Nine conveyor rollers rest their upper ends on this rail, through fixed 30 mm axles at 396.9 mm pitch, centred on its length of 3,310 mm and 85 mm above its foot; the rollers are lowered in complete from above, and their other ends are already located lengthwise. It stands on three supports, each 220 mm long, at the middle and 1,385 mm to either side. A heavy roll puts 5.2 kN on each of two neighbouring axles between supports, or 10.4 kN on the last axle, square to the foot; a chain cover is screwed to the outside 30 mm up, at ±560 and ±1,475 mm, and with 80 rails a year they should go together without fitting work.

The rail is a beam with nine seats, so I stand a 15 × 115 mm plate on edge and laser-cut it.

The seats are slots open at the top, 30.5 mm wide for the 30 mm axles. A roller simply drops in, and its axle can slide endways, so the distance to the other frame needs no close tolerance. The slot mouths have 3 mm chamfers to lead the axles in.

Below each slot 70 mm of plate remains, and that is the weak section. With two loads of 5.2 kN between supports, taken as a simple beam, the moment is 2.6 kN m. The section modulus is 15 × 70² / 6 = 12,250 mm³, so the stress is about 215 MPa. S235 would leave a factor of only 1.1 at a notched root; S355 gives 1.6.

Four M5 threads straight into the plate hold the cover.

CAD program (CadQuery, mm):

```python
"""Axle rail. It stands on y = 0. The axles lie in its slots, free to slide, so the bed's width needs no close tolerance."""

import cadquery as cq

BED_L = 3320
FRAME_T = 5
FRAME_L = BED_L - 2 * FRAME_T
RAIL_T, RAIL_H, RAIL_LEAD = 15, 115, 3  # a plate on edge, which carries the rollers' upper ends and stands on the three supports
CHAIN_PITCH = 15.875
ROLLERS = 9
ROLLER_LINKS = 25
ROLLER_PITCH = ROLLER_LINKS * CHAIN_PITCH
ROLLER_Y = [(k - ROLLERS // 2) * ROLLER_PITCH for k in range(ROLLERS)]
ROLLER_N = 85
LOW_BEARING = (30, 62, 25)
AXLE_SLOT = 30.5
STRAP_SCREW_N = 30
STRAP_Y = (-1475, -560, 560, 1475)

RAIL_THREADS = [(y, STRAP_SCREW_N) for y in STRAP_Y]

seat = ROLLER_N + (AXLE_SLOT - LOW_BEARING[0]) / 2
rail = (
    cq.Workplane("XY")
    .box(FRAME_L, RAIL_H, RAIL_T, centered=(True, False, False))
    .pushPoints([(y, seat + AXLE_SLOT) for y in ROLLER_Y])
    .slot2D(3 * AXLE_SLOT, AXLE_SLOT, 90)
    .cutBlind(RAIL_T)
    .edges("|Z")
    .edges(">Y")
    .chamfer(RAIL_LEAD)
    .pushPoints(RAIL_THREADS)
    .circle(5 / 2)
    .cutBlind(RAIL_T)
)

result = rail
```
